- The right foot plate of a soccer robot: it stands, lands and kicks a 65 mm ball.
- Datum: on the plate's underside, below the ankle; x to the robot's left, y backward.
- Ankle fork on top: web 28 mm wide from y -26 to 63.5, with M2.5 threads at x ±8, y -14 and 50. A pin head reaches y -27.
- A 2 mm rubber sole is bonded underneath, with room for screw heads and an opening below the ankle, x -24 to 13 and y -8 to 44.
- The left ankle is 90 mm away, toward +x, and its foot mirrors this one.
- League limit: 80 x 130 mm over everything.
- To get up from its back, the robot needs support at least 70 mm behind the ankle.
- Landing force 60 N; assume it can all fall along the outer edge.
- Carpet, indoors. Four a year.

One piece of 2 mm 5052-H32, laser-cut with a single fold, gives both the sole plate and the kicking face. It measures 69 x 114 mm.

The heel ends 76 mm behind the ankle for getting up, and the toe 38 mm ahead. Sideways it reaches 48.5 mm outward but only 20.5 mm inward, which leaves 49 mm between the two feet.

The front turns up 24 mm. On its rubber the lip tops out 26 mm above the floor, under the ball's centre, and it stands 9 mm ahead of the ankle pin's head.

Four windows of 18 x 16 mm lighten the outer side. With 60 N along the edge, 22 mm from their inner line, the 50 mm of metal left sees 60 x 22 / 33 = 40 MPa, far below yield. The rubber's opening leaves the foot bearing on its rim, and inside it a window of 14 x 44 mm lightens the plate. Four 2.7 mm holes take the fork's screws.

The part in CadQuery (millimetres):

```python
"""Right foot."""

import cadquery as cq

SHEET, BEND = 2, 2  # the sheet's thickness and the fold's inside radius
CLEAR = {2: 2.2, 2.5: 2.7, 3: 3.2}
FOOT_W = 69
FOOT_L = 114
FOOT_INNER = 20.5
FOOT_TOE = 38
FOOT_LIP = 24
FOOT_BOLTS = [(x, y) for x in (-8, 8) for y in (-14, 50)]
INSTEP = (-6, 38)
INSTEP_HALF = 7
FOOT_WINDOW, FOOT_WINDOW_X, FOOT_WINDOW_Y, FOOT_WINDOW_PITCH = (18, 16), 35.5, -12, 19


def make_left_foot():
    heel = FOOT_L - FOOT_TOE
    fold = BEND + SHEET
    windows = (
        cq.Workplane("XY")
        .pushPoints([(FOOT_WINDOW_X, FOOT_WINDOW_Y + k * FOOT_WINDOW_PITCH) for k in range(4)])
        .rect(*FOOT_WINDOW)
        .extrude(SHEET)
        .edges("|Z")
        .fillet(1)
    )
    instep = (
        cq.Workplane("XY")
        .center(0, sum(INSTEP) / 2)
        .rect(2 * INSTEP_HALF, INSTEP[1] - INSTEP[0])
        .extrude(SHEET)
        .edges("|Z")
        .fillet(5)
    )
    bolts = cq.Workplane("XY").pushPoints(FOOT_BOLTS).circle(CLEAR[2.5] / 2).extrude(SHEET)
    foot = (
        cq.Workplane("YZ", origin=(-FOOT_INNER, 0, 0))
        .moveTo(-FOOT_TOE, FOOT_LIP)
        .lineTo(-FOOT_TOE, fold)
        .tangentArcPoint((fold - FOOT_TOE, 0), relative=False)
        .lineTo(heel, 0)
        .lineTo(heel, SHEET)
        .lineTo(fold - FOOT_TOE, SHEET)
        .tangentArcPoint((SHEET - FOOT_TOE, fold), relative=False)
        .lineTo(SHEET - FOOT_TOE, FOOT_LIP)
        .close()
        .extrude(FOOT_W)
        .edges("|Z and >Y")
        .fillet(4)
        .edges("|Y and >Z")
        .fillet(3)
    )
    return foot.cut(windows).cut(instep).cut(bolts)


result = make_left_foot().mirror("YZ")
```
